- Carries a susceptor's stem up and down, 30 mm, once a minute. It joins stem, linear guide and lead screw nut.
- Millimetres from the centre of the stem's end, z up. The stem is a 9.525 tube below it and pulls down with 150 N. Electrical leads come out of its end.
- Guide block: face at y -22.9, 27 wide, M3 threads at x ±10, z ±10.
- Screw axis: y 19.7. The nut's flange takes M2.5 screws at radius 12.7, at 90°, 210° and 330°; an 18 mm spring stands on it.
- A separate cap clamps the stem: M4 at x ±12, z -29.5 and -1.
- Home flag: M2.5 at x 16, y 8.7 and 17.7, z 23.5.
- A stop pin meets it from above at y -17.8, a stop screw from below at (-13, 28.2). A stall gives 0.95 kN.
- Cleanroom, 60 °C, 300 a year.

Stem, guide and nut must keep their places to each other, so one block of 6061 holds all three. It is milled and black anodised.

A 13 mm thick back bolts to the guide block against a 2 mm shoulder. Below, a half bore takes the stem 36.5 mm deep and ends in a shoulder, so a refitted stem returns to the same height. The groove cut at that shoulder keeps a corner radius from holding the tube off it. The leads pass a 7 mm hole with a dished mouth and leave sideways through a 13.3 mm gap under the arm. A plain 12 mm dish would end in a square rim, on which the leads could chafe where they turn, so that rim is rounded to 1 mm, and the edge between dish and hole to 0.5 mm. The other half of the dish is in the cap, whose designer is asked to round its rim to 1 mm too, so that no step is left beside the leads.

The arm reaches over to the screw. The nut's flange sits under it, so the stem's pull presses the two together, and a 19 mm hole clears the spring. In a stall on the pin the arm is weakest beside its 15 mm hole above the stem: 950 × 23 = 22 N m on about 18.5 x 8.7 mm, or 95 MPa. 6061-T6 yields at 276 MPa.

The part in build123d (millimetres):

```python
"""Carriage, where it stands in the product: z is up, and the centre of the stem's end is at (-34.5, 77.3, 78)."""

from math import cos, radians, sin
from build123d import *

PX = (1, 0, 0)
NX = (-1, 0, 0)
PY = (0, 1, 0)
NY = (0, -1, 0)
PZ = (0, 0, 1)
PITCH = {2.5: 0.45, 3: 0.5, 4: 0.7, 5: 0.8}
CLEAR = {2.5: 2.9, 3: 3.4, 4: 4.5, 5: 5.5}
AXIS_X, STEM_Y, SCREW_Y = -34.5, 77.3, 97
STEM_D = 9.525  # mate: hollow bellows stem, 3/8 inch tube
PLATE = 12.7
WEB_Y = 16
COLUMN_Y = WEB_Y + PLATE
RAIL_Y = COLUMN_Y + PLATE
BLOCK_W = 27
BLOCK_SHOULDER = 2
NUT_CIRCLE = 12.7
NUT_SPRING_D = 18
CARRIAGE_W, CARRIAGE_Y, BACK_Y, SPLIT_Y = 32, RAIL_Y + 13, 67.4, STEM_Y - 0.2
CARRIAGE_SIDE = AXIS_X + CARRIAGE_W / 2
CLAMP_Z = (41.5, 84)
MOUTH_D, MOUTH_RIM_R, MOUTH_HOLE_R = 12, 1, 0.5  # the leads turn here, so the dish is rounded at its rim and at their hole
STEM_END, STEM_RELIEF, LEADS_D = 78, (15, 5, 5.5), 7  # the stem butts on a shoulder, which lets its leads pass
LEADS_TIE = (CARRIAGE_SIDE - CARRIAGE_W, 61, 94)  # they leave sideways under the arm, and are tied here
ARM_Z, ARM_END, BLOCK_Z = (97.3, 106), 112.5, 78
BLOCK_SCREWS = [(AXIS_X + dx, BACK_Y, BLOCK_Z + dz) for dx in (-10, 10) for dz in (-10, 10)]  # mate: size 12 guide block, 20 x 20
STEM_SCREWS = [(AXIS_X + dx, z) for dx in (-12, 12) for z in (48.5, 77)]
FLAG_SCREWS = [(86, 101.5), (95, 101.5)]


def ring(radius, angles, centre=(0, 0)):
    return [(centre[0] + radius * cos(radians(a)), centre[1] + radius * sin(radians(a))) for a in angles]


NUT_SCREWS = ring(NUT_CIRCLE, (90, 210, 330), (AXIS_X, SCREW_Y))
ON_FLOOR = (Align.CENTER, Align.CENTER, Align.MIN)


def at(point, way=PZ, turn=0):
    """A place at the point, with its z axis along the way."""
    return Plane(point, x_dir=PY if way[0] else PX, z_dir=way).location * Rot(0, 0, turn)


def block(xs, ys, zs, mode=Mode.ADD):
    with Locations((sum(xs) / 2, sum(ys) / 2, sum(zs) / 2)):
        Box(*(abs(b - a) for a, b in (xs, ys, zs)), mode=mode)


def bore(mouths, way, d, depth, mode=Mode.SUBTRACT):
    with Locations(*[at(mouth, way) for mouth in mouths]):
        Cylinder(d / 2, depth, align=ON_FLOOR, mode=mode)


def blind_tap(mouths, way, d, depth):
    """A thread, and its pilot hole 2.5 pitches deeper."""
    bore(mouths, way, d, depth)
    bore(mouths, way, d - PITCH[d], depth + 2.5 * PITCH[d])


sides = (CARRIAGE_SIDE - CARRIAGE_W, CARRIAGE_SIDE)
with BuildPart() as carriage:
    block(sides, (CARRIAGE_Y, BACK_Y), (CLAMP_Z[0], ARM_Z[1]))
    block(sides, (BACK_Y, ARM_END), ARM_Z)
    block(sides, (BACK_Y, SPLIT_Y), CLAMP_Z)
    block((sides[0], AXIS_X - BLOCK_W / 2), (CARRIAGE_Y - BLOCK_SHOULDER, CARRIAGE_Y), (CLAMP_Z[0], ARM_Z[1]))
    bore([(AXIS_X, STEM_Y, CLAMP_Z[0])], PZ, STEM_D, STEM_END - CLAMP_Z[0])
    with BuildSketch(Plane.XZ.offset(-STEM_Y)), Locations((AXIS_X, STEM_END - STEM_RELIEF[1] / 2)):
        SlotOverall(*STEM_RELIEF[:2])
    extrude(amount=STEM_RELIEF[2], mode=Mode.SUBTRACT)
    bore([(AXIS_X, STEM_Y, STEM_END)], PZ, LEADS_D, CLAMP_Z[1] - STEM_END)
    with Locations((AXIS_X, STEM_Y, CLAMP_Z[1])):
        Sphere(MOUTH_D / 2, mode=Mode.SUBTRACT)
    for end, r in ((-1, MOUTH_RIM_R), (0, MOUTH_HOLE_R)):  # the dish's highest edge is its rim, its lowest the hole's
        fillet(carriage.faces().filter_by(GeomType.SPHERE)[0].edges().sort_by(Axis.Z)[end], r)
    bore([(AXIS_X, STEM_Y, ARM_Z[0])], PZ, 15, PLATE)
    bore([(AXIS_X, SCREW_Y, ARM_Z[0])], PZ, NUT_SPRING_D + 1, PLATE)
    bore([(x, y, ARM_Z[0]) for x, y in NUT_SCREWS], PZ, 2.5, PLATE)
    bore(BLOCK_SCREWS, NY, CLEAR[3], BACK_Y - CARRIAGE_Y)
    bore([point for point in BLOCK_SCREWS if point[2] < CLAMP_Z[1]], PY, 6, SPLIT_Y - BACK_Y)
    blind_tap([LEADS_TIE], PX, 3, 7)
    blind_tap([(x, SPLIT_Y, z) for x, z in STEM_SCREWS], NY, 4, 10)
    bore([(CARRIAGE_SIDE, y, z) for y, z in FLAG_SCREWS[1:]], NX, 2.5, 9)
    blind_tap([(CARRIAGE_SIDE, y, z) for y, z in FLAG_SCREWS[:1]], NX, 2.5, 5.5)

result = carriage.part
```
